A small quadcopter needs a guard beneath its four propellers, which are 63.5 mm across and centred at (±39, ±39) mm from the craft's middle. The guard hangs 22 mm below the main plate on ten posts with M2 threads, 3.5 mm in diameter, at (±73.5, ±29.7), (±35.3, ±74.6) and (0, ±39). The 250 g craft lands on it and may meet a flat wall at 1 m/s; propellers must be changed from below with the guard in place, and a hex key must reach camera screws above it at (-60, ±5.7) and (-47.5, 0). Two hundred are needed a year.

Changing propellers through the guard rules out any bar across them, so the plate is four open rings, 68 mm inside for a 63.5 mm propeller. They are 3.5 mm wide and routed from 2 mm FR4 in one piece.

Neighbouring rings stand 3 mm apart. Short waists, 11 mm wide, tie them together, and two of these also take the middle posts. The gap that remains between the front rings lets the key through to the camera screws.

A 2.2 mm screw hole in a 3.5 mm ring would leave only 0.65 mm on each side. Each ring post therefore gets a round boss of 3.1 mm radius, which leaves 2 mm round the hole and still lets the propeller past by 0.9 mm. Inner corners have 1.2 mm radii, which a small router bit can cut and where a crack starts less easily.

The holes are plain, so the screw heads stand below the plate and touch the ground first.

The model, in CadQuery:

```python
"""Lower plate. The lower guard, on which the craft lands."""

import math
import cadquery as cq

M2_CLEAR = 2.2
ROTOR_AT = 39  # 110 mm motor diagonal
RING_IN, RING_OUT = 34, 37.5
LOWER_T = 2
POST_CIRCLE = (RING_IN + RING_OUT) / 2
END_POST_ANGLE, SIDE_POST_ANGLE = -15, 96  # about the rotor, from the fore-and-aft line
POST_BOSS_R, WAIST_L, CORNER_R = 3.1, 11, 1.2


def polar(radius, angle):
    return radius * math.cos(math.radians(angle)), radius * math.sin(math.radians(angle))


def quartered(x, y):
    """A point and its three mirror images: front left, front right, rear right, rear left."""
    return [(-x, -y), (-x, y), (x, y), (x, -y)]


def ring_post(angle):
    return tuple(ROTOR_AT + v for v in polar(POST_CIRCLE, angle))


ROTORS = quartered(ROTOR_AT, ROTOR_AT)
END_POSTS, SIDE_POSTS = quartered(*ring_post(END_POST_ANGLE)), quartered(*ring_post(SIDE_POST_ANGLE))
POSTS = [*END_POSTS, *SIDE_POSTS, (0, -ROTOR_AT), (0, ROTOR_AT)]


def is_sharp_corner(edge):
    """Whether the outline turns abruptly at an upright edge; a cylinder's seam is level with its centre."""
    y = edge.Center().y
    return all(abs(y - centre_y) > 0.01 for _, centre_y in [*ROTORS, *END_POSTS, *SIDE_POSTS])


def guard_rings():
    """Four rings, tied at their waists, with a boss for each of the eight ring posts; the two middle posts stand in waists."""
    return (
        cq.Workplane("XY")
        .pushPoints(ROTORS)
        .circle(RING_OUT)
        .extrude(LOWER_T)
        .polarArray(ROTOR_AT, 0, 360, 4)
        .rect(WAIST_L, 2 * (ROTOR_AT - POST_CIRCLE))
        .extrude(LOWER_T)
        .pushPoints(ROTORS)
        .circle(RING_IN)
        .cutBlind(LOWER_T)
        .pushPoints([*END_POSTS, *SIDE_POSTS])
        .circle(POST_BOSS_R)
        .extrude(LOWER_T)
    )


plate = guard_rings().edges("|Z").filter(is_sharp_corner).fillet(CORNER_R)

result = plate.pushPoints(POSTS).circle(M2_CLEAR / 2).cutBlind(LOWER_T)
```
